Where its lead leaves a servo's metal housing, the wires need protection from the edge, and dust must stay out.

Zero is the outer face of the end wall, at the lead's centre.

- Wall: 1.2 mm thick, with an opening 5.6 mm wide and 2.8 mm high, centred on the lead.
- The opening is a notch, open below until a lid closes it. The part is put in before the lid.
- Inside, two lips of the lid stand 7.6 mm apart, and the lid's flat rim lies 1.4 mm below the lead's centre.
- Lead: three wires of 1.3 mm side by side, 3.9 x 1.3 mm in all. It is bent and tugged in use.
- Outside, a bracket leaves a gap 10 mm wide.
- Grease may reach it.
- Yearly quantity: 50,000.

Since the notch is open below, the grommet can slide in from that side with a flange on each face of the wall, and nothing has to be forced through a hole. The lid then traps it.

The neck is 1.2 mm long, like the wall, and 0.3 mm larger than the opening both ways. Closing the lid squeezes it onto the lead and seals both. The inner flange, 7.2 mm wide, fits between the lid's lips. It is set 0.35 mm high, so that it stands on the rim instead of being pinched under it. It takes the tug on the lead, which is bonded in the grommet's passage, since the squeeze alone would let it slip.

Outside, a 7.4 x 4.2 mm flange covers the notch. From it a boot 4.4 mm long tapers to 5 x 2.5 mm, so the wires bend gradually and not at the wall.

NBR stands up to grease. The part is moulded round a loose core, which leaves the flat 3.9 x 1.3 mm passage for the wires.

The part in build123d (millimetres):

```python
"""Grommet."""

import functools
from build123d import *

Z_CASE = 4.4
CASE_WALL = 1.2
WIRE_D = 1.3
NOTCH_WIDTH, Z_NOTCH, SQUEEZE = 5.6, 7.2, 0.3
FLANGE, BOOT_ROOT, BOOT_TIP, BOOT_LENGTH = (7.4, 4.2, 1.3), (6.4, 3.2), (5, 2.5), 4.4
DOWN = (Align.CENTER, Align.CENTER, Align.MAX)


def level(z):
    return Plane.XY.offset(z)


@functools.cache
def grommet_body():
    """Along +Z from the outer face of the case; X is across the ribbon."""
    neck = Z_NOTCH - Z_CASE
    with BuildPart(mode=Mode.PRIVATE) as body:
        with BuildSketch():
            RectangleRounded(FLANGE[0], FLANGE[1], 0.8)
        extrude(amount=FLANGE[2])
        fillet(body.edges().group_by(Axis.Z)[-1], 0.4)
        with BuildSketch(level(FLANGE[2])):
            RectangleRounded(*BOOT_ROOT, 0.7)
        with BuildSketch(level(FLANGE[2] + BOOT_LENGTH)):
            RectangleRounded(*BOOT_TIP, 0.7)
        loft()
        # Neck, squeezed onto the lead in the notch, and the flange inside the wall
        Box(NOTCH_WIDTH + SQUEEZE, neck + SQUEEZE, CASE_WALL, align=DOWN)
        with Locations((0, 0.35, -CASE_WALL)):
            Box(NOTCH_WIDTH + 1.6, neck + 0.7, 1, align=DOWN)
    return body.part


def grommet_slot():
    with BuildSketch(mode=Mode.PRIVATE) as slot:
        SlotOverall(3 * WIRE_D, WIRE_D)
    return slot.sketch


with BuildPart() as grommet:
    add(grommet_body())
    extrude(grommet_slot(), 8, both=True, mode=Mode.SUBTRACT)

result = grommet.part
```
